On the right of the robot's cap, the character design asks for a small orange fitting that looks like a piece of equipment. It has no working function. One is needed, and it should survive being brushed by hands and packing foam.

Zero is on the floor under the neck's axis; the robot's right is −x and its rear +y. The cap's surface there is |x/a|² + |y/b|^2.9 = 1, with a = 129(1−s³)^(1/2.8), b = 126(1−s^2.7)^(1/2.8) and s = (z−450)/144. In front of the axis, 124 replaces 126 in b.

Centre the fitting at y 25, z 576, which puts it at about x −85, and stand it square to the surface. The cap's beaded edge reaches up to z 558, and an orange band covers the crown to x −24. Keep clear of both.

A one-off ornament on a curved surface is a natural sintered part: PA12, painted orange and glued on.

The body starts as a rounded rectangle, 28 mm level and 35 mm up the slope, set 5 mm below the surface at its centre. The underside is then cut to the cap's own curve, less 0.05 mm for glue. The extra depth means that its edges still meet the cap where the surface falls away.

The flanks lean in by 16°, and the top edge has a 3.5 mm fillet, so hands and foam slide over it. It stands 7 mm proud and measures about 25 × 33 mm where it meets the surface, well clear of bead and band.

Two details make it read as equipment: a recess in the top, 10 × 14 mm and 0.8 mm deep, and a slot 1.8 mm high in one flank.

The part in build123d (millimetres):

```python
"""Cap fitting."""

import functools
import math
from bisect import bisect
from dataclasses import dataclass
from itertools import accumulate
from build123d import *

ADD = Mode.ADD
CUT = Mode.SUBTRACT
UP = (0, 0, 1)
BACK = (0, 1, 0)
LEFT = (1, 0, 0)
RIGHT = (-1, 0, 0)
HERE = [Location()]


def on(frames, places):
    """The places, repeated in each of the frames."""
    return [frame * place for frame in frames for place in places]


@dataclass(frozen=True)
class Skin:
    """A rounded outer body. Fullness 2 is an ellipse, 6 is nearly square; "grow" stands off from the surface."""

    half: tuple  # from the middle to the side, the front and the back, at the waist
    waist: float  # height of the largest section
    rise: float  # from the waist to where the curve would close, above and below
    drop: float
    upper: tuple  # fullness of side, front and back above the waist, and of the crown
    lower: tuple
    front: tuple  # fullness of the plan, across and along
    back: tuple
    bottom: float  # the flat ends
    top: float
    middle: float = 0

    def radii(self, z, grow=0.0):
        span, (*powers, crown) = (self.rise, self.upper) if z > self.waist else (self.drop, self.lower)
        s = min(abs(z - self.waist) / (span + grow), 0.99999)
        return [(h + grow) * (1 - s**p) ** (1 / crown) for h, p in zip(self.half, powers)]

    def level(self, p, grow=0.0):
        """Under 1 inside the surface, over 1 outside."""
        side, front, back = self.radii(p.Z, grow)
        depth, (across, along) = (back, self.back) if p.Y > self.middle else (front, self.front)
        return abs(p.X / side) ** across + abs((p.Y - self.middle) / depth) ** along

    def reach(self, start, way, grow=0.0):
        """Where a line from a point inside leaves the surface."""
        start, way, near, far = Vector(start), Vector(way).normalized(), 0, 300
        for _ in range(32):
            half = (near + far) / 2
            near, far = (half, far) if self.level(start + way * half, grow) < 1 else (near, half)
        return start + way * near

    def seat(self, start, way):
        """A place on the surface, its +z square to it and its x level."""
        p = self.reach(start, way)
        normal = Vector(*(self.level(p + Vector(d) * 0.01) - self.level(p - Vector(d) * 0.01) for d in (LEFT, BACK, UP)))
        return Plane(p, x_dir=Vector(UP).cross(normal), z_dir=normal).location

    def ring(self, z, grow=0.0, count=40):
        """The outline at one height."""
        side, front, back = self.radii(z, grow)
        turns = [2 * math.pi * (k + 6) / count for k in range(count)]
        ways = [(side * math.cos(t), (back if math.sin(t) > 0 else front) * math.sin(t), 0) for t in turns]
        points = [self.reach((0, self.middle, z), way, grow) for way in ways]
        return Wire([Edge.make_spline(points, periodic=True, parameters=list(range(count + 1)))])

    @functools.cache
    def solid(self, grow=0.0, rows=22):
        """Lofted through outlines that lie evenly along the profile."""
        low, high = self.bottom - grow, self.top + grow
        fine = [low + (high - low) * (1 - math.cos(math.pi * k / 600)) / 2 for k in range(601)]
        profile = [(z, self.radii(z, grow)[0]) for z in fine]
        run = [0, *accumulate(math.dist(a, b) for a, b in zip(profile, profile[1:]))]
        spots = [(bisect(run, s := run[-1] * k / (rows - 1)) - 1, s) for k in range(1, rows - 1)]
        heights = [low, *(fine[i] + (fine[i + 1] - fine[i]) * (s - run[i]) / (run[i + 1] - run[i]) for i, s in spots), high]
        return Solid.make_loft([self.ring(z, grow) for z in heights])


GLUE = 0.05  # bond line under the fitting
HEAD = Skin(half=(129, 124, 126), waist=450, rise=144, drop=72, upper=(3, 2.7, 2.7, 2.8), lower=(2, 2.2, 2.2, 4),
            front=(2, 2.9), back=(2, 2.9), bottom=385, top=593.8)
FITTING = HEAD.seat((0, 25, 576), RIGHT)


def block(x, y, z, mode=ADD, places=HERE):
    """A box between three pairs of limits."""
    with Locations(*on(places, [Pos(sum(x) / 2, sum(y) / 2, sum(z) / 2)])):
        Box(abs(x[1] - x[0]), abs(y[1] - y[0]), abs(z[1] - z[0]), mode=mode)


def both(half):
    return -half, half


def panel(plane, x, y, radius):
    """A rounded rectangle between two pairs of limits."""
    with BuildSketch(plane, mode=Mode.PRIVATE) as outline:
        with Locations((sum(x) / 2, sum(y) / 2)):
            RectangleRounded(x[1] - x[0], y[1] - y[0], radius)
    return outline.sketch


with BuildPart() as fitting:
    with BuildSketch(Plane(FITTING).offset(-5)):
        RectangleRounded(28, 35, 11)
    extrude(amount=12, taper=16)
    fillet(fitting.faces().sort_by(Axis(FITTING))[-1].edges(), 3.5)
    extrude(panel(Plane(FITTING).offset(6.2), both(5), both(7), 2.5), 2, mode=CUT)
    block((9, 15), (-3, 9), (2, 3.8), CUT, [FITTING])
    add(HEAD.solid(GLUE), mode=CUT)

result = fitting.part
```
